The rails that slide under a fruit bin have a rocking nose. When the nose is lowered to the ground, a roller at its end meets the soil and lets it run forward. Design the roller.

It turns on a fixed steel sleeve, 14 mm outside and 68 mm long, clamped between the nose's two flanges. From the sleeve's axis, the flanges are rounded at 16 mm radius and must not touch the ground first; the nearest edge of the nose's bottom plate is 27 mm away.

It carries up to 1.7 kN, half a 350 kg bin, at walking pace and for a few metres at a time. Grit, wet grass and fruit juice are normal, and nobody will grease it. Four per machine, 240 a year.

Without grease and in wet grit, a steel roller on a steel sleeve would rust and seize. Acetal runs dry on steel, takes up hardly any water and comes as round rod, so I turn the roller from that; 240 a year would not pay for a mould.

The diameter has to lie between two limits. Under 32 mm the flanges would scrape, and over 54 mm it would rub on the bottom plate. At 44 mm it stands 6 mm proud of the flanges and keeps 5 mm from the plate, so small stones can fall through.

It is 66 mm long, which leaves 1 mm at each end of the sleeve and spreads the load on soft ground. On the sleeve 1.7 kN gives 1,700 / (14 × 66) = 1.8 MPa, which is light for acetal. The bore is 14.5 mm, loose enough to keep turning with some grit inside. The outer edges have 2 mm chamfers, so they don't dig in or chip.

The part in CadQuery (millimetres):

```python
"""Tip roller."""

import cadquery as cq

TIP_ROLLER = (44, 66)
ROLLER_EDGE = 2
TIP_BORE = 14.5

result = (
    cq.Workplane("XY")
    .circle(TIP_ROLLER[0] / 2)
    .extrude(TIP_ROLLER[1] / 2, both=True)
    .faces("|Z")
    .edges()
    .chamfer(ROLLER_EDGE)
    .cut(cq.Workplane("XY").circle(TIP_BORE / 2).extrude(TIP_ROLLER[1], both=True))
)
```
